Paint hoses pass through the hollow wrist of a painting robot, where two gear tubes meet at 60°. Something must lead the hoses round that corner and keep the gears' grease away from them.

- Datum: the point where the two tube axes cross. Each tube has a bore of 70 mm, ground smooth between 26 and 36 mm from that point, and turns round the part at up to 0.6 m/s.
- On one of the two corners, a fixed hose sleeve ends 38.5 mm before the crossing.
- The hose bundle is about 50 mm across. It twists as the wrist turns, so it must not meet an edge or a narrow place.
- Grease outside; now and then a leak of paint solvent inside.
- Each robot has two such corners, so 400 a year.

A curved tube with a groove near each end is awkward to machine, and a mould is hard to pay back at 400 a year. Sintered nylon powder builds it in one piece, and PA12 stands grease and a passing solvent leak.

The outside is 69.2 mm, 0.4 mm clear of the turning bores all round. A 3.6 mm wall leaves 62 mm for the bundle. The centre line bends by 60° on a 45 mm radius, then runs straight for 12 mm at each end, to 38 mm from the crossing. That stops 0.5 mm short of the fixed sleeve.

In each straight end lies a groove 65.6 mm across, centred at 31.5 mm, in the middle of the smooth bore. An O-ring of 2.5 mm section has 2.2 mm of room there. It is squeezed by 12%, enough to hold grease back while the tube turns on it. The wall under the groove is still 1.8 mm.

Where no sleeve adjoins, the mouths of the 62 mm bore stand 4 mm inside the tube's bore, and the twisting bundle would chafe on a square edge there. So the inner edge of each mouth is rounded to a radius of 2 mm, which leaves 1.6 mm of the wall's end flat. The fixed sleeve has the same bore and ends square, so its designer is asked to round its inner edge to 2 mm too.

The part in CadQuery (millimetres):

```python
"""Liner bend. Its two ends lie on O-rings in the turning bores on each side of the corner, which carry it round as the corner swings."""

import math
import cadquery as cq

OBLIQUE = 60
LINER_D, LINER_BORE, LINER_BEND, LINER_LEG = 69.2, 62, 45, 38  # the liner and its two bends keep the hoses off the gears
MOUTH_R = 2  # rounds the inner edge of both mouths, on which the twisting hoses would chafe
O_RING_Z = 31.5
O_RING_GROOVE_D, O_RING_GROOVE_WIDTH = 65.6, 3.2

# each leg's plane lies at the corner and faces out along the leg
BEND_LEGS = (
    cq.Plane(origin=(0, 0, 0), xDir=(0, 1, 0), normal=(-1, 0, 0)),
    cq.Plane(
        origin=(0, 0, 0),
        xDir=(0, 1, 0),
        normal=(math.cos(math.radians(OBLIQUE)), 0, -math.sin(math.radians(OBLIQUE))),
    ),
)


def elbow_of(d, bend, leg, angle):
    """A round bar along X from -leg to the origin, which bends there about Y by angle and runs on by leg."""
    run = bend * math.tan(math.radians(angle) / 2)
    piece = (
        cq.Workplane("YZ", origin=(-run, 0, 0))
        .circle(d / 2)
        .revolve(angle, (0, -bend, 0), (1, -bend, 0))
    )
    for plane in BEND_LEGS:
        piece = piece.union(
            cq.Workplane(plane).workplane(offset=run).circle(d / 2).extrude(leg - run)
        )
    return piece


piece = elbow_of(LINER_D, LINER_BEND, LINER_LEG, OBLIQUE).cut(
    elbow_of(LINER_BORE, LINER_BEND, LINER_LEG + 1, OBLIQUE)
)

for plane in BEND_LEGS:
    groove = (
        cq.Workplane(plane)
        .workplane(offset=O_RING_Z - O_RING_GROOVE_WIDTH / 2)
        .circle((LINER_D + 1) / 2)
        .circle(O_RING_GROOVE_D / 2)
        .extrude(O_RING_GROOVE_WIDTH)
    )
    piece = (
        piece.cut(groove)
        .faces(cq.selectors.DirectionMinMaxSelector(plane.zDir, True))
        .edges(cq.selectors.RadiusNthSelector(0))
        .fillet(MOUTH_R)
    )

result = piece
```
